A superheater heats steam in upright hairpin tubes that stand in the furnace gas. Each hairpin is joined from a bent length and a straight one. This is the straight one.

- It stands on a level header, 324 mm outside with a 30 mm wall. The hole is upright, 89.1 mm in diameter, with its centre 60 mm beside the header's axis.
- It meets the bent length 4,640 mm above the header's axis.
- Ten hairpins share 25.3 kg/s of steam at about 18 kg/m³. Only this steam cools the metal.
- Steam reaches 400 °C at a design pressure of 47.5 bar.
- Gas arrives at about 1,110 °C. The mean heat flux is 93 kW/m².
- The boiler runs day and night between yearly shutdowns.
- 240 a year.

The metal here is always hotter than the steam inside it, which reaches 400 °C. Carbon steel would scale and creep too soon in continuous service, so the leg is stainless 304.

It is a plain tube of 88.9 × 5 mm, sawn square to 4,540 mm. All the bending is left to the other half of the hairpin. The top end is then bevelled at 30° for its butt weld, down to a 1 mm land at the bore: a 5 mm wall won't fuse through from outside between square edges. The bent length needs the same bevel and land where it meets this end, and its designer is asked for them.

The bore of 78.9 mm gives ten hairpins an area of 0.049 m², so the steam passes at 25.3 / (18 × 0.049) = 29 m/s and carries the heat away. Pressure stresses the wall to 4.75 × 83.9 / (2 × 5) = 40 MPa. A thicker wall would lower that but run hotter outside, because stainless conducts poorly: 5 mm already costs about 93,000 × 0.005 / 20 = 23 K.

The foot stops 100 mm above the header's axis. The hole is off-centre, so the foot reaches right through the wall on one side and 24 mm into it on the other. The joint is welded from outside.

The part in FreeCAD (millimetres):

```python
"""Inner loop leg. Z runs up the tube from its foot, which lies 100 mm above the header's axis."""

import FreeCAD as App
import Part
from FreeCAD import Vector

WALL_TUBE = (88.9, 5)
LOOP_HEIGHT = 4940
LOOP_BEND = 160
LOOP_TAIL = 140
LEG_STOP = 100
WELD_LAND = 1  # left at the bore by the top end's 30 degree bevel
length = LOOP_HEIGHT - LOOP_BEND - LOOP_TAIL - LEG_STOP

d, wall = WALL_TUBE
bevel = (wall - WELD_LAND) / 3 ** 0.5  # its height; tan 30 is 1 / sqrt 3
shank = Part.makeCylinder(d / 2, length - bevel)
tip = Part.makeCone(d / 2, d / 2 - wall + WELD_LAND, bevel, Vector(0, 0, length - bevel))
outer = shank.fuse(tip)
bore = Part.makeCylinder(d / 2 - wall, length)

result = outer.cut(bore)
Part.show(result)
```
